Each jaw of a three-jaw gripper carries a customer's finger and slides 4 mm outward. Datum: gripper axis and the jaw's underside, closed.

- Finger seat at z = 20: 20 x 8 mm, from radius 12.5; two M4 screws 11 mm apart, a 2 mm cross key between.
- Guide: T-slot 16.07 x 6.57 mm, floor at z = 0, neck 8.4 mm, out to radius 34.
- Plate over the guide, z = 10.5 to 11.5, solid inside radius 12.
- Cam: slanted T-slot, 9.5 x 3 mm, lips 3 mm thick with a 4.7 mm gap. Its floor passes radius 3.2 at z = 3.5 and slopes outward going down, 40° from the axis. It pushes and pulls.
- Rubber cover: a 2 mm high collar grips below z = 17, opening 16.3 x 6.2 mm, dragged inward when open. The cover's wall is close outside radius 36.5.
- Load: 98 N radially, 30 mm above the seat; coolant nearby.
- 3,000 a year.

Sliding wear and a tall finger load point to steel. C45 is milled, hardened at flange and hook, ground on the sliding faces and seat, and nickel plated against coolant.

A flange 16 mm wide and 6.5 high slides in the guide, under an 8 mm web. Reliefs of 1 mm radius in the corners above the flange let the wheel grind right up to the web. Their centres lie at z = 7.3, so they dip 0.2 mm into the flange's top, over a width of 1 mm beside the web; at z = 7.6 they would end 0.1 mm above it and leave a step 0.18 mm high in the corner. The flange's outer corners are bevelled by 3 mm to stay off the cover.

Inward, the web becomes a nose 10.2 mm high that passes under the plate. Two slanted grooves leave a hook 8 mm wide on a 3.5 mm neck: its face takes the cam's push, its back the pull.

The collar's groove is 0.6 mm deep at the sides and 1.3 at the ends, where the travel drags on the rubber. That waist, 17.4 x 6.8 mm and crossed by the M4 holes, is the weak section above the slide: 98 N × 35 mm over about 250 mm³ gives 14 MPa.

CAD program (FreeCAD, mm):

```python
"""Jaw. Its x runs outward from the pad's inner end, 12.5 mm from the gripper axis; z = 0 is its underside."""

import math
import FreeCAD as App
import Part
from FreeCAD import Vector

def tan(degrees):
    return math.tan(math.radians(degrees))


PITCH = {2.5: 0.45, 4: 0.7, 5: 0.8, 6: 1.0}  # ISO metric coarse
DRILL_POINT = 140
MOUTH = 0.2  # chamfer on tapped and reamed holes
EDGE = 0.3  # broken edges
LEAD, LEAD_L = 0.4, 1  # lead-in for slides: across, along
JAW_PLAY = 0.07
ROOT_R = 0.5  # in hardened corners
JAW_TRAVEL = 4
WEDGE = 40  # degrees from the axis
STROKE = JAW_TRAVEL / tan(WEDGE)
BODY_H = 36
STOP_Z = -6
POCKET_Z = 5
SLIDE_Z = 7
FLANGE_W, FLANGE_H = 16, 6.5  # what each T-slot takes
PISTON_H = 14.5
PISTON_Z = BODY_H + STOP_Z - STROKE - PISTON_H
CAM_Z = PISTON_Z + PISTON_H
STEM_L = POCKET_Z - STOP_Z + STROKE
HEAD_H = 5.5
CAM_H = STEM_L + HEAD_H
WEDGE_R = 3.2  # radius where the floor of the cam's slot meets the cam's upper face
HOOK_T = 3
LIP_T = 3
HOOK_NECK = 3.5
HOOK_ROOM = 0.2
PAD_R, PAD_L, PAD_W, PAD_TOP, PAD_PROUD, PAD_CORNER = 12.5, 20, 8, 63, 3, 0.5  # the pad is 8 h9 wide
PAD_HOLES, PAD_TAP = 11, (4, 8, 10.5)  # two M4 for the finger
KEY_W, KEY_H = 2, 2  # locating slot 2 H9
JAW_Z = BODY_H + SLIDE_Z
JAW_H = PAD_TOP - JAW_Z
FLANGE_NOSE, HEEL = 2.5, 0.2  # the flange ends bluntly so far inside the pad; the edge that it bears on is eased
FLANGE_BEVEL = 3  # keeps the flange's outer corners off the cover when the jaw is open
RELIEF_R, RELIEF_DEPTH, RELIEF_Z = 1, 0.6, 7.3  # grinding relief over the flange; it dips 0.2 into its top, to clear the corner
NOSE_L, NOSE_H = 10.5, 10.2  # the nose reaches under the end plate
HOOK_H, HOOK_CORNER = 8, 1.5  # the hook ends below its neck, which meets the cam first; its bevels lead in and clear the other hooks
WAIST_H, WAIST_DEPTH, WAIST_ROUND = 2, 0.6, 1  # groove for the cover's collar
WAIST_END = 1.3  # its depth at the pad's ends, where the travel drags on the collar
WAIST_L, WAIST_W = PAD_L - 2 * WAIST_END, PAD_W - 2 * WAIST_DEPTH
HOOK_FACE, HOOK_BACK, HOOK_SHOULDER = JAW_PLAY / 2, HOOK_T - JAW_PLAY / 2, HOOK_T + LIP_T + HOOK_ROOM  # above the slot's floor
JAW_WEDGE = (WEDGE_R - PAD_R, CAM_Z + CAM_H - JAW_Z)  # the front edge of the cam's slot floor


def half_section(*points):
    """An outline in (x, z): half of a round piece, or the side of a flat one."""
    corners = [Vector(x, 0, z) for x, z in points]
    return Part.Face(Part.makePolygon(corners + corners[:1]))


def plate(width, *points):
    """A flat piece with the given side, centred on y = 0."""
    return half_section(*points).translated(Vector(0, -width / 2, 0)).extrude(Vector(0, width, 0))


def corner_cutter(x, y, size, height):
    """A square post, set diagonally, that bevels an upright corner."""
    corners = [Vector(x + size, y, 0), Vector(x, y + size, 0), Vector(x - size, y, 0), Vector(x, y - size, 0)]
    return Part.Face(Part.makePolygon(corners + corners[:1])).extrude(Vector(0, 0, height))


def upright_edges(box):
    return [e for e in box.Edges if abs(e.Vertexes[0].Z - e.Vertexes[-1].Z) > 1e-3]


def stepped_hole(d, depth, core, drilled, point=DRILL_POINT, mouth=MOUTH):
    """A chamfered hole along -z, finished to d in a deeper drilled one."""
    section = half_section((0, 0), (d / 2 + mouth, 0), (d / 2, -mouth), (d / 2, -depth), (core / 2, -depth),
                           (core / 2, -drilled), (0, -drilled - core / 2 * tan(90 - point / 2)))
    return section.revolve(Vector(0, 0, 0), Vector(0, 0, 1), 360)


def tapped_hole(d, depth, drilled, point=DRILL_POINT, mouth=MOUTH):
    return stepped_hole(d, depth, d - PITCH[d], drilled, point, mouth)


def on_slope(above, z):
    """The place (x, z) in a jaw that lies so far above the floor of the cam's slot."""
    return JAW_WEDGE[0] + (JAW_WEDGE[1] - z) * tan(WEDGE) + above * math.hypot(1, tan(WEDGE)), z


def slope_at(above, x):
    """The place (x, z) in a jaw, at a given x, that lies so far above that floor."""
    return x, (on_slope(above, 0)[0] - x) / tan(WEDGE)


def flange_front():
    """The inner end of a jaw's flange in (x, z): eased heel, slanted shoulder, blunt nose and lead-in."""
    heel = on_slope(HOOK_SHOULDER, HEEL)
    return [(heel[0] + HEEL * LEAD_L / LEAD, 0), heel, slope_at(HOOK_SHOULDER, -FLANGE_NOSE),
            (-FLANGE_NOSE, FLANGE_H - LEAD), (LEAD_L - FLANGE_NOSE, FLANGE_H)]


flange = plate(FLANGE_W, *flange_front(), (PAD_L, FLANGE_H), (PAD_L, 0))
flange = flange.makeChamfer(LEAD, [e for e in flange.Edges if abs(abs(e.CenterOfMass.y) - FLANGE_W / 2) < 1e-4
                                   and e.CenterOfMass.x < PAD_L - 1])
flange = flange.cut([corner_cutter(PAD_L, y, FLANGE_BEVEL, FLANGE_H) for y in (-FLANGE_W / 2, FLANGE_W / 2)])

# For one of the cam's lips; it widens toward the front, where the lip drops in
groove = half_section(on_slope(HOOK_BACK, -1), on_slope(HOOK_SHOULDER, -1), slope_at(HOOK_SHOULDER, -FLANGE_NOSE), (-FLANGE_NOSE, NOSE_H + 1),
                      (-NOSE_L - 1, NOSE_H + 1), (-NOSE_L - 1, HOOK_H), on_slope(HOOK_BACK, HOOK_H)).extrude(Vector(0, PAD_W, 0))
groove = groove.makeFillet(ROOT_R, [e for e in groove.Edges if abs(e.CenterOfMass.y) < 1e-4])
grooves = [groove.translated(Vector(0, HOOK_NECK / 2, 0)),
           groove.mirror(Vector(0, 0, 0), Vector(0, 1, 0)).translated(Vector(0, -HOOK_NECK / 2, 0))]

# Web and nose
waist = JAW_H - PAD_PROUD - WAIST_H
jaw = plate(PAD_W, on_slope(HOOK_FACE, 0), slope_at(HOOK_FACE, -NOSE_L), (-NOSE_L, NOSE_H - LEAD_L), (LEAD - NOSE_L, NOSE_H),
            (0, NOSE_H), (0, waist), (PAD_L, waist), (PAD_L, 0))
jaw = jaw.makeFillet(ROOT_R, [e for e in jaw.Edges if (e.CenterOfMass - Vector(0, 0, NOSE_H)).Length < 1e-4])

# The grooves leave a T-shaped hook, which is bevelled in front
jaw = jaw.cut(grooves).removeSplitter()
jaw = jaw.cut([corner_cutter(-NOSE_L, y, HOOK_CORNER, HOOK_H) for y in (-PAD_W / 2, PAD_W / 2)]).removeSplitter()

# Flange, and the grinding reliefs over it
jaw = jaw.fuse(flange).removeSplitter()
relief_y = PAD_W / 2 + RELIEF_R - RELIEF_DEPTH
jaw = jaw.cut([Part.makeCylinder(RELIEF_R, PAD_L + FLANGE_NOSE, Vector(-FLANGE_NOSE, y, RELIEF_Z), Vector(1, 0, 0))
               for y in (-relief_y, relief_y)]).removeSplitter()

# Waist and pad
neck = Part.makeBox(WAIST_L, WAIST_W, WAIST_H, Vector(WAIST_END, -WAIST_W / 2, waist))
neck = neck.makeFillet(WAIST_ROUND, upright_edges(neck))
pad = Part.makeBox(PAD_L, PAD_W, PAD_PROUD, Vector(0, -PAD_W / 2, JAW_H - PAD_PROUD))
pad = pad.makeChamfer(PAD_CORNER, upright_edges(pad))
jaw = jaw.fuse(neck).fuse(pad).removeSplitter()

# The finger's seat
jaw = jaw.cut(Part.makeBox(KEY_W, FLANGE_W, KEY_H, Vector(PAD_L / 2 - KEY_W / 2, -FLANGE_W / 2, JAW_H - KEY_H))).removeSplitter()
jaw = jaw.makeChamfer(EDGE, [e for e in jaw.Edges if abs(e.CenterOfMass.z - JAW_H) < 1e-4])
jaw = jaw.cut([tapped_hole(*PAD_TAP).translated(Vector(x, 0, JAW_H))
               for x in (PAD_L / 2 - PAD_HOLES / 2, PAD_L / 2 + PAD_HOLES / 2)]).removeSplitter()

result = jaw
Part.show(result)
```
